The same part serves both ends of a tugger vehicle: it carries equipment and holds the bumper. 600 a year, indoors.

Datum: floor under the vehicle's middle; x outward, z up. Sizes in mm.

- Two 28 mm rails along x at y ±100, z 225. Straps hold them at x 252 and 320, each by two M6 screws 54 apart across the rail.
- A third 28 mm rail runs across their ends at x 460, z 225. Its joints with them fill y ±84 to ±116 from x 396 to 477, up to z 243.
- Battery case, 19 kg: four M6 at x 252 and 320, y ±30.
- Or control box: four M6 threads at (270, ±120) and (365, ±60).
- Bumper beam: its top edge, z 227 to 230, meets a face at x 481.
- Two 16 mm guide tubes along x at y ±62, z 78.
- Obstacle sensor: M4 at y ±42, z 150, its lead between them.
- Limit switch: M4 at y 16, z 96 and 116.
- A switch finger passes at y -40 to -15.5, z 104 to 108.
- Bumper push: 192 N inward at z 78.

Equipment lies flat on the rails while the bumper hangs well below them. One sheet can do both: a top plate, a wall down at x = 481 mm and a short foot. It is laser-cut and folded with two bends, then powder coated after the beam is welded on.

The bumper's push sets the thickness. 192 N acts 163 mm below the plate and bends it with 31 N m. At its weakest section, through the holes at x = 365 mm, 143 mm of 4 mm sheet take that at 82 MPa. S355 leaves room for knocks, and 4 mm takes the M4 threads directly.

The plate is 272 mm wide where the straps and the control box need it, and narrows to 160 mm toward the wall. Both sets of equipment holes are cut in every deck, so there is one part to stock. The finger's opening is 29.5 x 9 mm, which leaves 2.5 mm of air all round.

The part in CadQuery (millimetres):

```python
"""Deck."""

import cadquery as cq

PIPE = 28
PIPE_R = PIPE / 2
SADDLE_HOLES = 54
RAIL_Z = 225
INNER_Y = 100
BEAM_T = 2
THICK = 4
CLINCH = {5: (6.4, 8.7, 2), 6: (8.7, 11, 4)}  # self-clinching nuts by thread: hole, body, height
CABLE_HOLE = 20
DECK_Z, DECK_X, DECK_Y, DECK_NECK, DECK_SADDLE_X = RAIL_Z + PIPE_R, (238, 335), 136, 80, (252, 320)
WALL_X = 481
WALL_FOOT = 54
DECK_TOP, WALL_BACK = DECK_Z + THICK, WALL_X - THICK
BUMPER_X = 615
ROD_Y = 62
ROD_Z = 78
ROD_X = (453, BUMPER_X - BEAM_T)
TUBE_D = 16
TUBE_X = ROD_X[0] + 1
SWITCH_NOSE = 22
SWITCH_ROLLER = 12
SWITCH_Z = 106
SWITCH_HOLES = [(SWITCH_NOSE + 8, -10), (SWITCH_NOSE + 8, 10)]
FINGER_Y = -20
FINGER_W = 20
RAMP_RISE = 4.5
EYE_Z = 150
EYE_SCREWS = 84
CONTROL_FEET = [(x, s * y) for x, y in ((270, 120), (365, 60)) for s in (-1, 1)]
CASE_FEET = [(x, y) for x in DECK_SADDLE_X for y in (-30, 30)]
SIDES = (-1, 1)

DECK_SADDLES = [(x, s * INNER_Y) for x in DECK_SADDLE_X for s in SIDES]
DECK_SCREWS = [(x, y + s * SADDLE_HOLES / 2) for x, y in DECK_SADDLES for s in SIDES]
SWITCH_SCREWS = [(FINGER_Y + SWITCH_ROLLER / 2 + x, SWITCH_Z - y) for x, y in SWITCH_HOLES]
EYE_FEET = [(s * EYE_SCREWS / 2, EYE_Z) for s in SIDES]

inner, outer = DECK_X
bend_in = 1.25 * THICK
bend_out = bend_in + THICK

# the bent sheet: foot, wall and deck
deck = (
    cq.Workplane("XZ", origin=(0, DECK_Y, 0))
    .moveTo(TUBE_X, WALL_FOOT)
    .lineTo(WALL_X - bend_out, WALL_FOOT)
    .tangentArcPoint((bend_out, bend_out))
    .lineTo(WALL_X, DECK_TOP - bend_out)
    .tangentArcPoint((-bend_out, bend_out))
    .lineTo(inner, DECK_TOP)
    .lineTo(inner, DECK_Z)
    .lineTo(WALL_BACK - bend_in, DECK_Z)
    .tangentArcPoint((bend_in, -bend_in))
    .lineTo(WALL_BACK, WALL_FOOT + THICK + bend_in)
    .tangentArcPoint((-bend_in, -bend_in))
    .lineTo(TUBE_X, WALL_FOOT + THICK)
    .close()
    .extrude(2 * DECK_Y)
)

# the outline seen from above
half = [(inner, DECK_Y), (outer, DECK_Y), (outer, DECK_NECK), (WALL_X + 5, DECK_NECK)]
blank = (
    cq.Workplane("XY")
    .polyline(half + [(x, -y) for x, y in half[::-1]])
    .close()
    .extrude(DECK_TOP + 5)
    .edges("|Z and (not >X)")
    .fillet(6)
)
deck = deck.intersect(blank)

# holes in the deck
deck = (
    deck.copyWorkplane(cq.Workplane("XY", origin=(0, 0, DECK_TOP)))
    .pushPoints(DECK_SCREWS + CASE_FEET)
    .hole(6.6, THICK)
    .pushPoints(CONTROL_FEET)
    .hole(CLINCH[6][0], THICK)
)

# holes in the wall
deck = (
    deck.copyWorkplane(cq.Workplane("YZ", origin=(WALL_X, 0, 0)))
    .pushPoints([(s * ROD_Y, ROD_Z) for s in SIDES])
    .hole(TUBE_D + 0.3, THICK)
    .pushPoints([(0, EYE_Z)])
    .hole(CABLE_HOLE, THICK)
    .pushPoints(EYE_FEET + SWITCH_SCREWS)
    .hole(4, THICK)
)

# the way of the switch finger
finger_way = (
    cq.Workplane("YZ", origin=(WALL_BACK, FINGER_Y + (RAMP_RISE - FINGER_W) / 2, SWITCH_Z))
    .rect(FINGER_W + RAMP_RISE + 5, THICK + 5)
    .extrude(THICK)
    .edges("|X")
    .fillet(2)
)

result = deck.cut(finger_way)
```
